Two of these, one on each inner flank of a welded aluminium hull, carry a tray with a battery and motor drives, about 30 kg in all, over jolts of 3 g. The tray rests 94 mm above the hull's inner floor, its edges 3 mm from the walls, and is held to each flank by two M6 screws, 10 mm from the wall and 320 mm apart, which reach 9.7 mm below the tray. The motor leads' plugs come within 40 mm of the wall, and wheel-mounting blocks in the wall leave 378 mm between them. Yearly need: 120.

Each side carries 30 × 9.81 × 3 / 2 = 441 N, only 10 mm from the wall. Strength hardly matters; the threads and the weld set the size.

I use 20 mm square 6061 bar, sawn to 370 mm. It welds straight to the aluminium wall and fits between the mounting blocks with 4 mm to spare at each end. Its width puts the screws on the bar's middle line, with 7 mm of metal on either side of the thread, and stays 20 mm clear of the plugs.

Two blind M6 threads, 12 mm deep, take the screws' 9.7 mm with room below. They are tapped before welding, so the seams must keep off the top face: they run under the bar and up its ends. A bead along the top would also hold the tray off its seat, as the tray's edge comes within 3 mm of the wall.

The part in CadQuery (millimetres):

```python
"""Tray rail. z = 0 is its top face, on which the tray rests, 94 mm above the hull's inner floor; y runs along the wall."""

import math
import cadquery as cq

SIDES = (-1, 1)
PITCH = {3: 0.5, 4: 0.7, 5: 0.8, 6: 1, 8: 1.25, 12: 1.75}  # ISO coarse threads
PLATE_THREAD = 12
WALL = 19.05
LOWER = 168
LOWER_IN = LOWER - WALL
RAIL = 20
RAIL_L = 370
TRAY_SCREWS = [(s * (LOWER_IN - RAIL / 2), y) for s in SIDES for y in (-160, 160)]


def drill_depth(d, depth, pitch=None):
    """A blind hole is drilled three pitches past its thread."""
    return depth + 3 * (pitch or PITCH[d])


def tapped(d, depth):
    """A blind thread, with the tap drill's hole and point under it."""
    core, deep = (d - PITCH[d]) / 2, drill_depth(d, depth)
    point = core * math.tan(math.radians(20))
    return (
        cq.Workplane("XZ")
        .polyline([(0, 0), (d / 2, 0), (d / 2, -depth), (core, -depth), (core, -deep), (0, -deep - point)])
        .close()
        .revolve(360, (0, 0), (0, 1))
    )


rail = cq.Workplane("XY").rect(RAIL, RAIL_L).extrude(-RAIL)
for x, y in TRAY_SCREWS:
    if x > 0:
        rail = rail.cut(tapped(6, PLATE_THREAD).translate((0, y, 0)))

result = rail
```
